On a toy robot, each fork arm is pressed onto one end of a gearmotor's shaft. Something must set how far it goes on.

- The shaft is 5.4 mm in diameter. From its shoulder outward it has two flats, 3.7 mm across.
- The arm's inner face must stand 2.5 mm out from the shoulder. Its hub is 14 mm across.
- The gearbox's face is 1.1 mm inboard of the shoulder and does not turn.
- A fixed plate stands 15 mm from the shaft's axis.
- The part turns with the shaft and takes 10 N along it from a side knock.
- It slides on by hand. Dry indoor use.
- 20,000 a year.

The 2.5 mm distance is a standard plywood thickness, so a laser-cut disc does the job with no further work.

The bore follows the shaft with 0.1 mm of play: 5.5 mm round, 3.8 mm over the flats. It slides on easily but cannot pass the shoulder, and it turns with the shaft instead of rubbing on the arm.

The shoulder is only two slivers, and about 4.2 mm² of them bears on the washer. A 10 N knock presses them into the wood at 10 / 4.2 = 2.4 MPa, which it bears. The outside is 10.5 mm, which leaves a rim 2.5 mm wide at its narrowest, gives the arm a broader seat than the shoulder would, and stays well clear of the fixed plate.

The part in CadQuery (millimetres):

```python
"""Fork washer. It sits on the shoulder where the shaft's flats end, and the arm is pressed up to it."""

import cadquery as cq

THIN = 2.5                  # birch modelling ply
PLAY = 0.1                  # the bore is this much over the shaft, on the diameter and over the flats
SHAFT_D = 5.4
SHAFT_FLATS = 3.7
WASHER_D = 10.5             # between the shaft's shoulder and each arm


def flatted(grip=0.0):
    """The section of the TT shaft, with its flats toward +x and -x."""
    return (
        cq.Sketch()
        .circle((SHAFT_D - grip) / 2)
        .rect(SHAFT_FLATS - grip, 2 * SHAFT_D, mode="i")
    )


bore = cq.Workplane("XY").placeSketch(flatted(-PLAY)).extrude(THIN)         # TT shaft, 5.4 with flats of 3.7
washer = cq.Workplane("XY").circle(WASHER_D / 2).extrude(THIN).cut(bore)

result = washer
```
